The sloping top of a control desk carries the operator's controls and opens for service. Positions are given as distance down the slope from the rear edge, then distance from the middle.

- Desk: 750 mm wide, 552 mm along the slope, hinged at the rear. A foam seal, squeezed to 4 mm, lies on its rim along the rear and sides and ends 29 mm short of the front. There the rim steps down, and over the last 25 mm the lid must follow it by 22 mm.
- One M6 screw holds it shut, entering the front 11 mm below the sealing plane.
- Weight display, opening 68 x 138 mm, at 95, 0. Operator panel, opening 211 x 204 mm, at 268, −178.
- Fifteen 22 mm devices, holes 22.5 mm: emergency stop at 225, 268; lamps at 178 and 280, 45; buttons at 420 and 462, each at ±45, ±135 and ±225.
- Powder dust must stay out. Buttons are pressed all day.
- 20 a year.

A shallow tray turned upside down gives a flat face for the controls and a rim that presses on the seal. It is one piece of 1.9 mm DC01, laser-cut with every opening in it and folded on four sides. At 20 a year this needs no press tool. The corners are welded shut against dust, and the lid is powder-coated.

The rim is 20 mm deep along the rear and sides, which stiffens the sheet where it meets the seal. Over the last 25 mm and across the front it is 42 mm deep, to follow the desk's step. The front flange also has the 6.6 mm hole for the closing screw, 31 mm below the top face.

The lid keeps dust out at the front only if the desk has a seal there too, and as drawn the desk has none. Its rim there is just 22 mm below the sealing plane, so the lid's front edge meets bare metal, and at the step a slot 4 mm wide and 22 mm high stays open on each side. So, before either is made, the desk's designer is asked to cut the rim 4 mm lower from the step forward, to 26 mm below the sealing plane, and to carry the seal down the step and across the front. The lid leaves the foam its 4 mm all the way, as its deep part begins 25 mm from the front and the desk's step 29 mm.

The lug that takes the closing screw stands close behind the lid's front flange, in the way of the 6 mm wide seal. It needs a notch 6 mm deep and 6 mm high, just above the lowered rim. The lower rim also takes away the metal on which the shut lid would rest, so the desk's designer is asked for a stop welded inside each front corner, clear of the seal. It reaches 18.1 mm above the sealing plane, to the underside of the lid's top, so that the foam stays at 4 mm and does not carry the presses.

The positions leave sound webs: 34 mm between display and operator panel, 35 mm from there to the first buttons and 19.5 mm between the button rows. How far the sheet gives under a hard press is to be tested.

The part in FreeCAD (millimetres):

```python
"""Desk lid."""

import FreeCAD as App
import Part
from FreeCAD import Vector


def rows(us, vs):
    return [(u, v) for u in us for v in vs]


T2 = 1.9
C6 = 6.6
DESK_WIDE = 750
LID_LONG = 552
LID_HIGH = 20
LID_LIP = (25, 22)
INDICATOR, TERMINAL, STOP_AT, LAMPS = ((72, 144), (95, 0)), ((215, 210), (268, -178)), (225, 268), rows((178, 280), [45])
BUTTONS = rows((420, 462), (-225, -135, -45, 45, 135, 225))
LID_SCREW = (LID_LONG, 0, -31)


def block(wide, high, long, r):
    """Block along y with its top at z = 0 and the two long top edges rounded."""
    box = Part.makeBox(wide, long, high, Vector(-wide / 2, -long / 2, -high))
    edges = [
        e for e in box.Edges
        if abs(e.CenterOfMass.z) < 1e-6 and abs(e.CenterOfMass.y) < 1e-6
    ]
    return box.makeFillet(r, edges)


def channel(t, wide, legs, long):
    """Sheet with two legs folded down, with bends of one thickness inside."""
    inside = block(wide - 2 * t, legs, long + 2, t).translated(Vector(0, 0, -t))
    return block(wide, legs, long, 2 * t).cut(inside)


def tray(t, w, h, deep):
    """Sheet with four flanges folded down, welded corner to corner."""
    sheets = []
    for across, along, turn in ((w, h, 0), (h, w, 90)):
        low = 2 * t + 1
        length = 2 * (along / 2 - t - 0.3)
        flanges = [
            Part.makeBox(t, length, deep - low, Vector(x, -length / 2, -deep))
            for x in (-across / 2, across / 2 - t)
        ]
        sheet = channel(t, across, deep, along - 2 * low).multiFuse(flanges)
        sheets.append(sheet.rotated(Vector(0, 0, 0), Vector(0, 0, 1), turn))
    return sheets[0].fuse(sheets[1]).removeSplitter().translated(Vector(w / 2, 0, 0))


lid = tray(T2, LID_LONG, DESK_WIDE, LID_HIGH + LID_LIP[1])
lid = lid.cut(
    Part.makeBox(LID_LONG - LID_LIP[0], 2 * DESK_WIDE, 50 - LID_HIGH, Vector(0, -DESK_WIDE, -50))
)

# IEC 60947-5-1 mounting holes
for x, y in [STOP_AT, *LAMPS, *BUTTONS]:
    lid = lid.cut(Part.makeCylinder(22.5 / 2, T2, Vector(x, y, -T2)))
lid = lid.cut(Part.makeCylinder(C6 / 2, T2, Vector(*LID_SCREW), Vector(-1, 0, 0)))
for (w, h), (x, y) in (INDICATOR, TERMINAL):
    # the weight display's is to IEC 61554
    lid = lid.cut(
        Part.makeBox(w - 4, h - 6, T2, Vector(x - (w - 4) / 2, y - (h - 6) / 2, -T2))
    )

result = lid.removeSplitter()
Part.show(result)
```
